- Job: pulls a sliding plate against a 12 mm thick carriage with 40 N, from behind, while the plate moves up and down.
- Datum: the carriage's front face, z = 0, counted backward. The sliding plate lies on this face.
- The part passes a slot 10 wide and 14 high. In front the slot opens into a recess 15 wide and 2.8 deep.
- It travels 1.5 mm down and 4.5 mm up.
- An M5 screw through the plate enters it by 7.5 mm from the front. From behind, an M5 screw with a spring cap enters by 4.4 mm.
- A 1 mm washer, bore 8.1, lies on the carriage's back. The cap must stop 0.1 mm beyond it.
- When the plate is taken off, the part must neither fall through nor turn.
- 300 a year; solvent vapour.

Everything is counted from the plate's back. Carriage 12, washer 1 and play 0.1 make the post 13.1 mm long, so the cap seats on its end and the plate can lift no more than 0.1 mm.

The two screws take 7.5 and 4.4 mm, together 11.9, so one M5 thread right through serves both without the tips meeting. The shank is 8 mm, which fits the washer and leaves 1 mm on each side in the slot.

The foot does the captive work. It is 13 mm square, too wide for the 10 mm slot, and 18 mm across its corners, too much to turn in the 15 mm recess. At 2.5 mm high it stays 0.3 mm off the recess floor, so the spring presses the plate and not the foot.

I turn it from 303 bar, which cuts freely and doesn't rust, and mill the foot square.

The part in FreeCAD (millimetres):

```python
"""Keeper post. It passes a slot in the carriage from the front; screwed to the head plate, its spring draws the two together."""

import FreeCAD as App
import Part
from FreeCAD import Vector

CARRIAGE = (320, 12, 127)
KEEPER_D = 8
KEEPER_WASHER = (8.1, 14, 1)
KEEPER_PLAY = 0.1
KEEPER_FOOT = (18, 2.5, 13)
KEEPER_STEP_Z = CARRIAGE[1] + KEEPER_WASHER[2] + KEEPER_PLAY
KEEPER_M = 5

across, high, flats = KEEPER_FOOT
foot = Part.makeCylinder(across / 2, high)
foot = foot.common(Part.makeBox(flats, flats, high, Vector(-flats / 2, -flats / 2, 0)))
post = foot.fuse(Part.makeCylinder(KEEPER_D / 2, KEEPER_STEP_Z)).removeSplitter()
post = post.cut(Part.makeCylinder(KEEPER_M / 2, KEEPER_STEP_Z))  # tapped through

result = post
Part.show(result)
```
